- Ties the front and rear arm of one side of a quadcopter together, so that they can't swing toward or away from each other.
- It lies against the undersides of both arms, which are 7 mm thick.
- From the aircraft's centre, x across and y along, M3 screws come down through the arms at (119.6, ±92.6) and (125.4, ±96.5). They need threads at or under this piece and pull 1 kN each.
- When one motor pulls 45 N, its arm lifts one end about 1.7 mm above the other.
- Flat ground is 8 mm below the arms.
- It lies in the propellers' downwash, outdoors.
- 100,000 a year, two per aircraft.

The piece must be stiff along its length but able to bend as one arm lifts. A flat strip does both. At 3 mm thick, with 185 mm between the inner screws, a lift of 1.7 mm gives 3 × 69,000 × 1.7 × 3 / 185² = 31 MPa. 6061-T6 yields at 240.

The waist is 8 wide, to block little air. The ends flare to about 17, so that each pair of screws has metal round it. The threads are steel broaching nuts, pressed into 4.2 holes from below. This alloy is soft enough for their teeth, and the hole centres stay 5 mm from any edge.

Stamping suits a flat outline in this number. A slot 3.6 wide lightens each flare. It sits far enough in to leave a web of 2.5 at the outer edge, above the 2.4 that blanking 3 mm sheet needs.

CAD program (CadQuery, mm):

```python
"""Brace."""

import math

import cadquery as cq

MOTOR_X, MOTOR_Y, ARM_ANGLE = 164, 134, 34
PLATE_T = 3  # the brace's thickness
NUT_HOLE = 4.2
BRACE_SCREWS = [(-60, -9.5), (-53, -9.5)]  # along and across the arm, from its motor
BRACE_END = [(123.3, 38, 60), (131.5, 100, 3), (127, 104, 3), (114.5, 96, 3), (115.3, 38, 0)]
BRACE_SLOT, BRACE_SLOT_W = [(123.3, 71), (125.3, 87)], 3.6  # set in from the edge, so that its web can be blanked
SIDES = (1, -1)


def on_frame(along, across):
    """A point of the rear left arm, in the frame."""
    a = math.radians(ARM_ANGLE)
    return (
        along * math.cos(a) - across * math.sin(a) + MOTOR_X,
        along * math.sin(a) + across * math.cos(a) + MOTOR_Y,
    )


def flip_y(corners):
    return [(x, -y, r) for x, y, r in reversed(corners)]


def rounded(corners, thickness):
    """A plate through (x, y, corner radius)."""
    plate = cq.Workplane("XY").polyline([c[:2] for c in corners]).close().extrude(thickness)
    for x, y, r in corners:
        if r:
            plate = plate.edges(cq.selectors.NearestToPointSelector((x, y, thickness / 2))).fillet(r)
    return plate


BRACE_HOLES = [(x, side * y) for side in SIDES for x, y in (on_frame(*p) for p in BRACE_SCREWS)]


def drill(d, top, points):
    """Through holes with square edges: the arms bear on one face and the nuts on the other."""
    return cq.Workplane("XY").pushPoints(points).circle(d / 2).extrude(top)


brace = rounded(BRACE_END + flip_y(BRACE_END), PLATE_T)

(x0, y0), (x1, y1) = BRACE_SLOT
slot_length = math.hypot(x1 - x0, y1 - y0) + BRACE_SLOT_W
slot_angle = math.degrees(math.atan2(y1 - y0, x1 - x0))
for side in SIDES:
    brace = brace.cut(
        cq.Workplane("XY")
        .center((x0 + x1) / 2, side * (y0 + y1) / 2)
        .slot2D(slot_length, BRACE_SLOT_W, side * slot_angle)
        .extrude(PLATE_T)
    )

result = brace.cut(drill(NUT_HOLE, PLATE_T, BRACE_HOLES))
```
